An arm of a toy boxer swings on an upright pin and must click at three settings. The click spring is wanted, one piece that serves the left and the right shoulder.

Datum: the front face of the shoulder's flat spine, at the level of the raise axis.

- The spine is 3 mm thick. A slot 5 mm wide goes through it from 6.6 to 8.8 mm below datum.
- The arm's knuckle is 8 mm across, with its axis 6.6 mm in front of the spine. It has V notches at 25 degree steps, 0.6 mm deep to the point of the V, which is rounded to 0.3 mm radius; their flanks slope 50 degrees.
- Two ears of the shoulder close the space, 3.5 mm above datum and 8.9 mm below it. Between them the stops of the swing stand out from the spine, 3.6 mm to each side of its middle.
- The setting must hold during punches, yet a child changes it by hand, again and again.
- The toy maker moulds plastic and the kit has no screws.
- 120,000 a year.

Repeated flexing in a small space calls for acetal, and moulding makes spring, nub and fastening in one shot.

The piece is an upright leaf on a foot. A tenon behind the foot is 0.09 mm wider than the slot and is pressed in. The leaf is 6.6 mm wide and thins from 1.6 mm at the root to 0.8 mm at the tip. For the same strain at the root, such a taper, pushed at the nub's lower end, bends there about 1.4 times as far as a leaf of even thickness, which matters with less than 10 mm of length.

The nub near the tip has the notch's own angle. As drawn it reaches 0.35 mm past the notch's bottom, so it is always pressed in and takes up the pivot's play. To click over, the nub moves back about 0.7 mm. The leaf tilts as it bends, so its end moves about 1.0 mm; 1.2 mm is free behind it. The shape is symmetric from side to side, so it fits both shoulders.

CAD program (CadQuery, mm):

```python
"""Swing detent. A tapered leaf on a tenon in the spine of the shoulder, here called the yoke, with a nub at its free end that drops into the knuckle.

Origin on the raise axis, 0.5 behind the brief's datum; x points to the knuckle, z up.
"""

import math
import cadquery as cq

PRESS = 0.09
SWING_AXIS = (7.1, -2.7)
KNUCKLE_D = 8
KNUCKLE_HALF = 6
YOKE_BACK = -2.5
NOTCH_DEPTH, NOTCH_FLANK, NOTCH_R, NUB_PRELOAD = 0.6, 50, 0.3, 0.35  # the nub is drawn so far past its notch's bottom; 0.1 of that takes up the pivot's play
LEAF_T, LEAF_W, LEAF_X, LEAF_TENON = (1.6, 0.8), 6.6, 2.5, (-2.5, 2.5, -8.8, -6.6)  # the leaf tapers from root to tip, and a click strains its root by about 2 %

YOKE_SPINE = 0.5
YOKE_EARS = [(SWING_AXIS[1] + KNUCKLE_HALF + 0.2, 6.5), (-15, SWING_AXIS[1] - KNUCKLE_HALF - 0.2)]

(root, tip), (left, right, heel, foot), top = LEAF_T, LEAF_TENON, YOKE_EARS[0][0] - 0.3
nub = SWING_AXIS[0] - KNUCKLE_D / 2 + NOTCH_DEPTH + NUB_PRELOAD
nub_half = (nub - LEAF_X) * math.tan(math.radians(90 - NOTCH_FLANK))
leaf = [(LEAF_X, heel), (LEAF_X, top), (LEAF_X - tip, top), (LEAF_X - root, foot + 0.3), (YOKE_SPINE, foot), (YOKE_SPINE, heel)]

tenon = (
    cq.Workplane("XY")
    .box(YOKE_SPINE - YOKE_BACK - 0.1, right - left + PRESS, foot - heel, centered=(False, True, False))
    .translate((YOKE_BACK + 0.1, 0, heel))
    .faces("<X")
    .chamfer(0.3)
)
nose = (
    cq.Workplane("XY", origin=(0, 0, top - 2.2))
    .polyline([(nub, 0), (LEAF_X, nub_half), (LEAF_X, -nub_half)])
    .close()
    .extrude(2.2)
    .edges("|Z")
    .edges(">X")
    .fillet(NOTCH_R)
)
detent = (
    cq.Workplane("XZ")
    .polyline(leaf)
    .close()
    .extrude(LEAF_W / 2, both=True)
    .union(tenon)
    .union(nose)
)

result = detent
```
